Two lead batteries stand side by side on the base plate of a serving robot. They need a seat that stops them sliding; a strap, made separately, holds them down.

Datum: the seat's centre on the plate.
- Batteries: each 77 wide, 181 long and 167 mm high, 6 kg.
- Foam strips 120 mm long and 12 mm high, squeezed to 2 mm, lie between the batteries and each of the four sides. The sides must back them fully.
- Tapped M4 holes in the plate at 70 mm to either side and 102 mm fore and aft. The screws are turned from above.
- Two screw tips come up flush with the plate 30 mm to either side, 84 mm to the rear. Keep them clear.
- Posts leave 170 mm across.
- Spilt liquid must not stand in it.
- Yearly need: 60.

The batteries together measure 154 x 181 mm. With 2 mm of foam all round, the inside becomes 158 x 185 mm. I make a pan from 2 mm mild steel, laser-cut, bent and zinc-plated against damp; it measures 162 mm across and passes between the posts.

The four lips rise 20 mm, enough to back the 12 mm strips, since the strap holds the top. The front and rear lips are 122 mm long, just over a strip's length. That leaves their corners free, and there the floor runs on as four ears, 14 mm wide, to the screws. So the screws lie outside the batteries and can be reached from above. The side lips are 173 mm long, short of the corners, so all four bend without meeting and no corner is welded.

Two 6 mm holes clear the screw tips, and spilt liquid runs out at the open corners.

CAD program (CadQuery, mm):

```python
"""Battery box. A pan with four lips that is screwed on the base plate; its floor's top is z = 0."""

import cadquery as cq

SIDES = (1, -1)  # the robot's left (+x) and right


def grid(x, y):
    """The four corners of a centred pattern, x and y from its middle."""
    return [(a * x, b * y) for a in SIDES for b in SIDES]


CLEAR = {3: 3.4, 4: 4.5, 5: 5.5, 6: 6.6, 8: 9}

BOX_T, BOX_LONG, BOX_WIDE, BOX_LIP = 2, 185, 158, 20
BOX_SCREWS, BOX_EAR, BOX_DRAIN = grid(70, 102), 14, 6
BATTERY_Y = 82
LINER = (120, 12, 3)
HANGER_Y = 186  # tag reader
HANGER_SCREWS = [(30, 20), (-30, 20)]


def channel(plane, inside, lip):
    """A floor with a lip bent up at both ends, with an inside radius of BOX_T."""
    inner = inside / 2
    outer = inner + BOX_T
    return (
        cq.Workplane(plane)
        .moveTo(outer, BOX_LIP)
        .lineTo(outer, BOX_T)
        .tangentArcPoint((outer - 2 * BOX_T, -BOX_T), relative=False)
        .lineTo(-outer + 2 * BOX_T, -BOX_T)
        .tangentArcPoint((-outer, BOX_T), relative=False)
        .lineTo(-outer, BOX_LIP)
        .lineTo(-inner, BOX_LIP)
        .lineTo(-inner, BOX_T)
        .tangentArcPoint((-inner + BOX_T, 0), relative=False)
        .lineTo(inner - BOX_T, 0)
        .tangentArcPoint((inner, BOX_T), relative=False)
        .lineTo(inner, BOX_LIP)
        .close()
        .extrude(lip / 2, both=True)
    )


ear_x, ear_y = BOX_SCREWS[0]
ears = (
    cq.Workplane("XY")
    .pushPoints([(ear_x, 0), (-ear_x, 0)])
    .slot2D(2 * ear_y + BOX_EAR, BOX_EAR, 90)
    .extrude(-BOX_T)
)

box = (
    channel("YZ", BOX_LONG, LINER[0] + BOX_T)
    .union(channel("XZ", BOX_WIDE, BOX_LONG - 6 * BOX_T))
    .union(ears)
    .copyWorkplane(cq.Workplane("XY"))
    .pushPoints(BOX_SCREWS)
    .hole(CLEAR[4])
    .pushPoints([(-x, HANGER_Y - y - BATTERY_Y) for x, y in HANGER_SCREWS])
    .hole(BOX_DRAIN)
)

result = box
```
